A hoist drum turns a Tr8 × 8 lead screw. A carriage on it must travel without turning and trip two switches. Design the carriage, 200 a year. Measure from the screw's axis.

- A bought brass nut drives it: body 10.2 mm across and 10 mm long, flange 22 mm across, with M3 screw holes on a 16 mm circle.
- A sheet bracket, 1.9 mm thick with its near face 20 mm below the axis, has a 26.4 mm slot along the travel to guide it.
- The high switch's plunger points along the travel, 25.1 mm below the axis, behind the bracket.
- The low switch's roller stands at one side, 16.8 mm below the axis. Free, it reaches to 10.6 mm from the axis; it has tripped by the time it is pushed back to 12.75 mm. The carriage must pass it from either direction.
- It runs dry, and forces are a few newtons.

It slides on steel without grease and carries almost nothing, so I make it from 20 mm acetal plate. The outline is cut first; holes and ramps follow. At 200 a year a mould isn't worth having.

The block is 26 mm wide, 0.4 mm less than the slot, so the bracket's edges stop it turning. It reaches 30 mm below the axis, through the slot and past the plunger at 25.1 mm, and its end face presses the high switch.

Its side, 13 mm from the axis, holds the low switch's roller pushed back. The roller stands 2.4 mm inside that line, so each end of the side has a 3 mm deep ramp at 30° that lifts it gently, whichever way the block comes. The slot's play lets the side give way by 0.2 mm, to 12.8 mm, and that still trips the switch.

A 10.3 mm counterbore takes the brass nut's body, and two M3 threads hold its flange. Beyond it, an 8.1 mm bore rides on the screw's crests and steadies the block.

CAD program (CadQuery, mm):

```python
"""Limit nut. Z is the screw's axis, and the bracket lies below it, towards -Y. It carries the brass nut, rides on the lead screw's crests, and is kept from turning by the bracket's slot; its ramps lift the low switch's roller."""

import math
import cadquery as cq

PITCH = {2: 0.4, 3: 0.5, 4: 0.7, 5: 0.8, 6: 1, 8: 1.25, 10: 1.5, 12: 1.75, 16: 2, 24: 3}  # ISO 261 coarse
LEAD_NUT_D = 10.2
LEAD_NUT_L = 10
LEAD_NUT_CIRCLE = 16
NUT_W, NUT_T, NUT_BORE, NUT_TAP, TONGUE_OUT, NUT_RAMP, NUT_RAMP_ANGLE = 26, 20, 8.1, 8, 30, 3, 30


def tapped(wp, points, d, depth):
    """A blind thread at its major diameter, and the drill's run-out below it."""
    wp = wp.pushPoints(points).hole(d, depth)
    return wp.pushPoints(points).hole(round(d - PITCH[d], 1), depth + 3 * PITCH[d])


def polar(r, degrees):
    return r * math.cos(math.radians(degrees)), r * math.sin(math.radians(degrees))


def around(diameter, count, start=0):
    return [polar(diameter / 2, start + 360 * k / count) for k in range(count)]


NUT_SCREWS = around(LEAD_NUT_CIRCLE, 2, 90)

side, ramp = NUT_W / 2, NUT_RAMP / math.tan(math.radians(NUT_RAMP_ANGLE))
ramps = (
    cq.Workplane("XZ")
    .polyline([(side - NUT_RAMP, 0), (side, 0), (side, ramp)]).close()
    .polyline([(side, NUT_T - ramp), (side, NUT_T), (side - NUT_RAMP, NUT_T)]).close()
    .extrude(TONGUE_OUT, both=True)
)
nut = (
    cq.Workplane("XY")
    .center(0, (NUT_W / 2 - TONGUE_OUT) / 2)
    .rect(NUT_W, NUT_W / 2 + TONGUE_OUT)
    .extrude(NUT_T)
    .edges("|Z").fillet(2)
    .cut(ramps)
    .faces(">Z").workplane(origin=(0, 0, NUT_T))
    .cboreHole(NUT_BORE, LEAD_NUT_D + 0.1, LEAD_NUT_L + 0.5)
)
nut = tapped(nut, NUT_SCREWS, 3, NUT_TAP)

result = nut
```
